- The release button of a seat belt buckle, pressed in at the end where the tongue enters.
- Datum: its front at rest (x, negative inward), the tongue's middle plane (z) and the middle line (y).
- Tongue: 3 mm thick, passing below, to be led in from above.
- Cover: front wall from x -3.5 to -5.7 with an opening 30.4 mm wide, which runs on over the top, narrowing, to x -17.5. Guides at z 1.8 and, from x -30 inward, at z 16.2; sides at y ±19.9 at the waist (x -26) and ±20.4 beside the locking bar.
- Frame: walls from y 13.25 to 15.25, front edge at x -17. A 3 mm guide pin runs from wall to wall at x -21, z 3.2; pass over it.
- Locking bar: front edge at x -34.7, z 12.9 to 14.9, out to y ±19.9. Push it back 10 mm.
- Latch ears: y ±9.25 to ±13, free once the bar has moved 2.6 mm. Then lift them. Their undersides are rounded to 6.5 mm about x -42.3, z 12.
- Two return springs: y ±17.4, z 7.7, 3.2 mm inside, ends at x -41.
- Push: up to 133 N. Must be easy to see. Sun, dust; 50,000 a year.

One push has to do two things in order: draw the bar off, then lift the latch. A hollow face with two long arms does both.

The arms run outside the frame's walls, from y 15.6 to 17.9. A step in each meets the bar's front edge almost at once. Behind the step the arm passes under the bar and ends in a small tang for its return spring. Between the arms two ramps rise at 35 degrees. They touch the ears after 3 mm, when the bar has been clear since 2.6 mm, and the other 7 mm lift them by nearly 5 mm.

Shoulders wider than the opening keep the button in the cover. Their inner face stands at x -7, so it meets the frame after exactly 10 mm.

The lower front edge slopes up from z 2 to 4.5 as a funnel for the tongue. Two ribs carry that slope on behind the 1.8 mm face.

It is moulded in red acetal, a UV-stabilised grade, which slides well on cover and steel.

CAD program (FreeCAD, mm):

```python
"""Button."""

import math
import FreeCAD as App
import Part
from FreeCAD import Vector

DRAFT = 1
RIB_T = 1.2
STROKE = 10
COVER_WALL = 2.2
COVER_FRONT = -3.5
CH_FRONT = -17
CH_TOP = 18
LOCK_X = -34.7
LOCK_Z = 13.9
SPIGOT_L = 3
RETURN_Y = 17.4
RETURN_Z = 7.7
FUNNEL_L = 5.5
FUNNEL_H = 2.5
BUTTON_LEAD_Y = 4.5
BUTTON_Z, BUTTON_WALL, ARM_IN, ARM_OUT, ARM_TOP, ARM_END, ROOF_END = 2, 1.8, 15.6, 17.9, 16, -41, -19.5
BUTTON_PLAN = [(-50, ARM_OUT), (-7.5, ARM_OUT, 2), (COVER_FRONT - COVER_WALL, 16.3)]
BUTTON_NOSE = [(ROOF_END, 15), (-2.8, 15, 2), (0, 6, 18)]
BUTTON_FACE = [(2, 7.5), (-9, 17, 10), (ROOF_END, 19.2)]
FINGER_Y, FINGER_T, FINGER_Z, FINGER_RAMP = 11, 2, 4.9, [(-37, 5.7), (-27, 12.7), (ROOF_END + 0.2, 18)]


def mirrored(half):
    """The corners of an outline that is symmetric about its first axis."""
    return [*((u, -v, *r) for u, v, *r in half), *reversed(half)]


def outline(corners, inset=0):
    """A wire round a polygon; a corner's third number is its radius.

    An inset needs convex, anticlockwise corners.
    """
    points = [Vector(corner[0], corner[1], 0) for corner in corners]
    joints = []
    for i, (_, _, *radius) in enumerate(corners):
        before = (points[i] - points[i - 1]).normalize()
        after = (points[(i + 1) % len(points)] - points[i]).normalize()
        inward = after - before
        point = points[i] + inward * (inset / before.cross(after).z)
        if radius:
            r = radius[0] - inset
            half_turn = before.getAngle(after) / 2
            length = r * math.tan(half_turn)
            middle = point + inward.normalize() * (r / math.cos(half_turn) - r)
            joints.append([point - before * length, middle, point + after * length])
        else:
            joints.append([point])
    edges = []
    for joint, following in zip(joints, joints[1:] + joints[:1]):
        if len(joint) == 3:
            edges.append(Part.Arc(*joint).toShape())
        edges.append(Part.LineSegment(joint[-1], following[0]).toShape())
    return Part.Wire(edges)


def drafted(half, angle=DRAFT, z=BUTTON_Z, height=20):
    """Extrudes a symmetric plan upwards with draft."""
    plan = mirrored(half)
    bottom = outline(plan).translated(Vector(0, 0, z))
    top = outline(plan, height * math.tan(math.radians(angle))).translated(Vector(0, 0, z + height))
    return Part.makeLoft([bottom, top], True, True)


def across(wire, half_width=70):
    """Extrudes a side view to both sides of the belt's middle."""
    upright = wire.rotated(Vector(0, 0, 0), Vector(1, 0, 0), 90)
    face = Part.Face(upright.translated(Vector(0, -half_width, 0)))
    return face.extrude(Vector(0, 2 * half_width, 0))


def button_room(inset=BUTTON_WALL):
    """The hollow under the button's face and between its arms."""
    shoulder = CH_FRONT + STROKE + BUTTON_WALL - inset
    arms = [(-50, ARM_IN + BUTTON_WALL - inset), (shoulder, ARM_IN + BUTTON_WALL - inset)]
    nose = [(ROOF_END, 15 - inset), (-2.8 - inset, 15 - inset), (-inset, 6, 15)]
    return (
        drafted(arms, DRAFT / 2)
        .fuse(drafted(nose, DRAFT / 2))
        .common(across(outline([(2, -9), *BUTTON_FACE, (-55, 26), (-55, -9)], inset)))
    )


def rib_pair(x0, x1, y, thickness, z):
    """Two ribs that widen upwards from their size at z."""
    rib = drafted([(x0, thickness / 2), (x1, thickness / 2)], -0.6, z, CH_TOP)
    return rib.translated(Vector(0, -y, 0)).fuse(rib.translated(Vector(0, y, 0)))


side = [(2, BUTTON_Z), *BUTTON_FACE, (ROOF_END - 0.3, ARM_TOP), (LOCK_X + 0.05, ARM_TOP), (LOCK_X - 0.03, LOCK_Z - 2.5), (ARM_END + 0.08, LOCK_Z - 2.5), (ARM_END - 0.05, BUTTON_Z)]
ramp = [(FINGER_RAMP[0][0] + 0.1, FINGER_Z), *FINGER_RAMP, (0, 20), (0, FINGER_Z)]
rib_room = button_room(BUTTON_WALL / 2)

# once the bar is off, two ramps slide under the round backs of the latch's ears and lift it
fingers = (
    rib_pair(ARM_END, -ARM_END, FINGER_Y, FINGER_T, FINGER_Z)
    .common(across(outline(ramp)))
    .common(rib_room)
)

# two ribs carry the funnel on behind the face
ribs = rib_pair(-FUNNEL_L - 1, 0, BUTTON_LEAD_Y, RIB_T, BUTTON_Z).common(rib_room)

# the slope under the button's face, which leads the tongue in
funnel = across(outline([(-FUNNEL_L, BUTTON_Z), (FUNNEL_L, BUTTON_Z), (FUNNEL_L, BUTTON_Z + 2 * FUNNEL_H)]), ARM_OUT)

# the two tangs that centre the button's springs
tangs = [
    Part.makeBox(2 * SPIGOT_L, 1.4, 2, Vector(ARM_END - SPIGOT_L, y - 0.7, RETURN_Z - 1))
    for y in (-(RETURN_Y - 0.3), RETURN_Y - 0.3)
]

result = (
    drafted(BUTTON_PLAN)
    .fuse(drafted(BUTTON_NOSE))
    .common(across(outline(side)))
    .cut(button_room())
    .fuse(fingers)
    .fuse(ribs)
    .cut(funnel)
    .fuse(tangs)
    .removeSplitter()
)
Part.show(result)
```
